This member crosses the bottom of a dresser's case at the back, between posts 1,320 mm apart. Take x from mid-length, y forward from its rear face, z up from its underside.

- Rear face: a 12 mm back panel, 3 x 30 screws at x ±185, ±555.
- Top, z 18: drawer slides with 2 mm flanges, 3.5 x 16 screws at y 48, x ±30.5, ±62.5, ±596, ±628.
- Top: a steel bar, 8.9 kg, 35 mm high, 4 x 50 screws at y 12.5, x ±120, ±480.
- Below: 22 mm blocks, 4 x 35 screws at x ±638, y 62.
- Ends: 8 mm dowels, 40 long, 16 of it in the neighbours, at y 27 and 83, z 9.
- Front: 6 mm panels and tongues, undersides at z 7, cut to suit your width.

An open drawer can lift its two slides with 410 N. Hidden, indoors. 2,000 a year.

Screws and dowels from several neighbours meet here, so I choose maple, which holds them well, in a moulded strip 105 × 18 mm. It is cut square to 1,320 mm and left bare.

The width follows from the dowel at y 83. The front groove is 10 mm deep, so its floor lies at y 95, leaving 8 mm of wood beside the dowel hole. The groove is 6.2 mm wide for the 6 mm panels and tongues.

The back's screws support the rail every 370 mm. A slide lifting with 205 N midway gives 205 × 370 / 4 on a section modulus of 5,670 mm³, or 3.3 MPa.

Slide pilots are 2.5 mm and those for 4 mm screws 2.8 mm, all bored through. The rear edge has 2.1 mm pilots, 19 mm deep. The end holes are 25 mm deep for 24 mm of dowel.

CAD program (CadQuery, mm):

```python
"""Lower rear rail.

Here y runs backward from the front of the case, and the rail's rear face lies at y = 440.
The brief's y is therefore 440 minus the y used here; x and z are the same.
"""

import cadquery as cq

CASE_W = 1420
CASE_D = 452
POST = 50
INNER = CASE_W / 2 - POST
GROOVE_DEPTH = 10
PLAY = 0.2
RAIL_T = 18
RAIL_W = 105
PLY_T, DUST_Z = 6, 7
BACK_T = 12
DOWEL_D = 8
DOWEL_DEPTH = 25
POST_DOWEL_Y = 39
BEARER_DOWEL_Y = 95
RAIL_L = 2 * INNER
BACK_Y = CASE_D - BACK_T
REAR_RAIL_Y = BACK_Y - RAIL_W
REAR_DOWEL_YS = (CASE_D - POST_DOWEL_Y, CASE_D - BEARER_DOWEL_Y)
WEIGHT_W = 25
WEIGHT_SCREW_XS = (-480, -120, 120, 480)
WEIGHT_Y = BACK_Y - WEIGHT_W / 2
PILOT = 2.5
BACK_PILOT = 2.1
BACK_PILOT_DEPTH = 19
CASE_PILOT = 2.8
BACK_SCREW_XS = (-555, -185, 185, 555)
TIE_SCREWS, TIE_INSET = (-152, 152), 22  # up through the blocks below; this rail takes the second
REAR_TIES = [(s * (INNER - TIE_INSET), CASE_D / 2 + TIE_SCREWS[1]) for s in (-1, 1)]
GAP = 3
FRONT_W = INNER - 1.5 * GAP
WIDE_X = (INNER - GAP / 2) / 2
BOX_INSET = 13
BOX_W = FRONT_W - 2 * BOX_INSET
SLIDE_INSET = 32
FLANGE_PITCH = 32
FLANGE_SCREW_YS = (110, 392)
SLIDE_XS = (SLIDE_INSET - BOX_W / 2, BOX_W / 2 - SLIDE_INSET)


def grooved_edge(y, inward):
    """A frame rail's edge from below, with the groove for tongues and dust panels."""
    low, high, floor = DUST_Z, DUST_Z + PLY_T + PLAY, y + inward * GROOVE_DEPTH
    return [(y, 0), (y, low), (floor, low), (floor, high), (y, high), (y, RAIL_T)]


REAR_RAIL = [(BACK_Y, RAIL_T), (BACK_Y, 0)] + grooved_edge(REAR_RAIL_Y, 1)


def moulded(section, length):
    """A length of a moulded section along x."""
    return cq.Workplane("YZ", origin=(-length / 2, 0, 0)).polyline(section).close().extrude(length)


def flange_screws(y):
    return [(x + slide + s * FLANGE_PITCH / 2, y)
            for x in (-WIDE_X, WIDE_X) for slide in SLIDE_XS for s in (-1, 1)]


def long_rail(section, dowel_ys, z=RAIL_T / 2):
    """Cut square to fit between the posts, and bored in both ends."""
    rail = moulded(section, RAIL_L)
    for s in (-1, 1):
        dowels = (
            cq.Workplane("YZ", origin=(s * RAIL_L / 2, 0, 0))
            .pushPoints([(y, z) for y in dowel_ys])
            .circle(DOWEL_D / 2)
            .extrude(-s * DOWEL_DEPTH)
        )
        rail = rail.cut(dowels)
    return rail


def through_holes(points, diameter):
    return cq.Workplane("XY").pushPoints(points).circle(diameter / 2).extrude(RAIL_T)


back_pilots = (
    cq.Workplane("XZ", origin=(0, BACK_Y, 0))
    .pushPoints([(x, RAIL_T / 2) for x in BACK_SCREW_XS])
    .circle(BACK_PILOT / 2)
    .extrude(BACK_PILOT_DEPTH)
)

result = (
    long_rail(REAR_RAIL, REAR_DOWEL_YS)
    .cut(back_pilots)
    .cut(through_holes(flange_screws(FLANGE_SCREW_YS[1]), PILOT))
    .cut(through_holes([(x, WEIGHT_Y) for x in WEIGHT_SCREW_XS] + REAR_TIES, CASE_PILOT))
)
```
